This arm turns with a coffee brewer's crankshaft and moves one of the two links that close the brewing chamber. Taking the shaft's axis as datum, the shaft end is 10.05 mm across and 6 mm long, with a flat 4 mm from the axis that faces the crank pin; the pin stands 45 mm out, has an M6 thread 5.5 mm long, and carries a 3 mm thick link that runs 0.5 mm off the arm's outer face. At dead centre the brew pressure pushes the pin toward the shaft with 1,180 N, the shaft may pass on 10 N m, hot water drips here, and 400 arms are needed a year.

Hot drips call for stainless, and a flat arm suits laser cutting: 304 plate, 6 mm thick to fill the shaft end and to take the whole pin thread. The outline is a plain slot shape, 22 mm wide.

The link runs 5 mm off the arm's mid-plane, so 1,180 N also bends the arm sideways with 5.9 N m. At the shaft hole 12 mm of width is left, a section of 72 mm³, which gives 82 MPa, or 98 MPa with the direct push added. That is well under the 205 MPa or so at which 304 yields.

The shaft hole is broached to a 10 mm D and pressed on. Its flat carries the torque and also fixes the pin's direction, so that this pin stands in line with the one at the shaft's other end. The pin's hole is drilled and tapped M6. Tumbling takes off the laser's burr before passivating.

The model, in build123d:

```python
"""Brew crank."""

from build123d import *

UP = (0, 0, 1)
RIGHT = (1, 0, 0)
AFT = (0, 1, 0)
PITCH = {3: 0.5, 4: 0.7, 5: 0.8, 6: 1, 8: 1.25, 16: 2}
CRANK_R = 45
CRANK_T = 6
CRANK_END = 10
CRANK_FLAT = 4


def facing(at, way, x=None):
    """A place whose z points that way."""
    return Plane(origin=at, z_dir=way, x_dir=x or (AFT if abs(way[0]) > 0.9 or way[0] and not way[1] else RIGHT)).location


def patch(size, at=(0, 0), r=0, mode=Mode.ADD):
    """A rectangle, with round corners if r is given, in the sketch at hand."""
    with Locations(at):
        RectangleRounded(*size, r, mode=mode) if r else Rectangle(*size, mode=mode)


def span(x0, x1, y0, y1, r=0, mode=Mode.ADD):
    patch((x1 - x0, y1 - y0), ((x0 + x1) / 2, (y0 + y1) / 2), r, mode)


def drill(points, way, d, depth, blind=False):
    """Holes from these points in the part at hand; a blind one ends in the drill's point."""
    with Locations(*[facing(at, way) for at in points]):
        Cylinder(d / 2, depth, align=(Align.CENTER, Align.CENTER, Align.MIN), mode=Mode.SUBTRACT)
        if blind:
            core = d - PITCH[d] if blind == "tapped" else d
            with Locations((0, 0, depth)):
                Cone(core / 2, 0, 0.3 * core, align=(Align.CENTER, Align.CENTER, Align.MIN), mode=Mode.SUBTRACT)


def d_shape(d, flat):
    """A shaft's section with one flat, toward +x."""
    with BuildSketch() as section:
        Circle(d / 2)
        span(flat, d, -d, d, mode=Mode.SUBTRACT)
    return section.sketch


def crank_holes():
    extrude(d_shape(CRANK_END, CRANK_FLAT), CRANK_T, mode=Mode.SUBTRACT)
    drill([(CRANK_R, 0, 0)], UP, 6, CRANK_T)


with BuildPart() as part:
    with BuildSketch():
        SlotCenterPoint((CRANK_R / 2, 0), (0, 0), 22)
    extrude(amount=CRANK_T)
    crank_holes()

result = part.part
```
